Installers land their earth cables at the cabinet's rear, 200 mm above its underside. They need six two-hole NEMA pads: 14.3 mm holes, 44.45 mm apart, one above the other.

Take the cabinet's centre and that height as datum. Two steel posts carry the part on their rear faces, by one M10 bolt each at 539 mm left and right; their outer faces are at 562. A copper link from the switch frame lies against its front, with two M10 bolts at 478 mm right, 22.2 mm above and below the datum. Pads should be far enough apart for a hand and a spanner.

The earth fault is 100 kA for 0.05 s. Joints must stay good for decades without attention. One goes in each cabinet, 150 a year.

The pads decide the shape. Two 14.3 mm holes 44.45 mm apart do not fit in a 50 mm bar, so I use a tall, thin one: 100 × 6 mm, which leaves about 20 mm of copper outside each hole.

The weakest section is through a pad: (100 − 28.6) × 6 = 428 mm². At 100 kA that is 234 A/mm², and in 0.05 s it warms the copper by about 14 K. Heating does not govern.

The bar is 1112 mm long, ending 6 mm inside each post's outer face. The pads stand 160 mm apart, from −400 to 400, which leaves the space at 478 for the link's two bolts.

Copper ETP flat bar comes in this section, so the part is only sawn and drilled in a jig. The pads are silvered, though drawn as plain copper, because bare copper tarnishes under lugs that nobody retightens.

CAD program (build123d, mm):

```python
"""Ground bus."""

import math
from build123d import *

INNER_BOLT_X = 539
BAR_BOLT_X = 478
NEMA = 44.45
NEMA_HOLE = 14.3
GROUND_Z, GROUND_T, GROUND_PADS = 200, 6, (-400, -240, -80, 80, 240, 400)
CUT = Mode.SUBTRACT


def both(*values):
    return [side * v for v in values for side in (-1, 1)]


def facing_up(edges):
    face = Face(Wire(edges))
    return face if face.normal_at().Z > 0 else -face


def outline(*corners):
    """A polygon; a corner (a, b, r) is rounded."""
    spots, bends = [Vector(*c[:2]) for c in corners], []
    for k, (corner, here) in enumerate(zip(corners, spots)):
        r = corner[2] if len(corner) > 2 else 0
        back, ahead = (spots[k - 1] - here).normalized(), (spots[(k + 1) % len(spots)] - here).normalized()
        half = math.radians(back.get_angle(ahead)) / 2
        reach = r / math.tan(half)
        bends.append((here + back * reach, here + (back + ahead).normalized() * (r / math.sin(half) - r), here + ahead * reach) if r else (here,))
    edges = []
    for last, bend in zip(bends[-1:] + bends, bends):
        if (bend[0] - last[-1]).length > 1e-6:
            edges.append(Edge.make_line(last[-1], bend[0]))
        if len(bend) == 3:
            edges.append(Edge.make_three_point_arc(*bend))
    return facing_up(edges)


def rect(a0, a1, b0, b1, r=0):
    return outline((a0, b0, r), (a1, b0, r), (a1, b1, r), (a0, b1, r))


def centred(w, h, r=0, at=(0, 0)):
    return rect(at[0] - w / 2, at[0] + w / 2, at[1] - h / 2, at[1] + h / 2, r)


def circles(d, centres=((0, 0),)):
    return [Face(Wire.make_circle(d / 2, Plane((a, b, 0)))) for a, b in centres]


def pad(axis, start, end, *faces, mode=Mode.ADD):
    """Extrudes a sketch along an axis; its coordinates are (y, z) for X, (x, z) for Y and (x, y) for Z."""
    plane, way = {"X": (Plane.YZ.offset(start), (1, 0, 0)), "Y": (Plane.XZ.offset(-start), (0, 1, 0)), "Z": (Plane.XY.offset(start), (0, 0, 1))}[axis]
    extrude([plane.location * f for f in faces], amount=end - start, dir=way, mode=mode)


def pocket(axis, start, end, *faces):
    pad(axis, start, end, *faces, mode=CUT)


def holes(axis, start, end, d, centres=((0, 0),)):
    pocket(axis, start, end, *circles(d, centres))


BOND_BAR_BOLTS = [GROUND_Z + z for z in both(NEMA / 2)]

with BuildPart() as part:
    pad("Y", 0, GROUND_T, centred(1112, 100))
    holes("Y", 0, GROUND_T, 11, [(x, 0) for x in both(INNER_BOLT_X)] + [(BAR_BOLT_X, z - GROUND_Z) for z in BOND_BAR_BOLTS])
    holes("Y", 0, GROUND_T, NEMA_HOLE, [(x, z) for x in GROUND_PADS for z in both(NEMA / 2)])

result = part.part
```
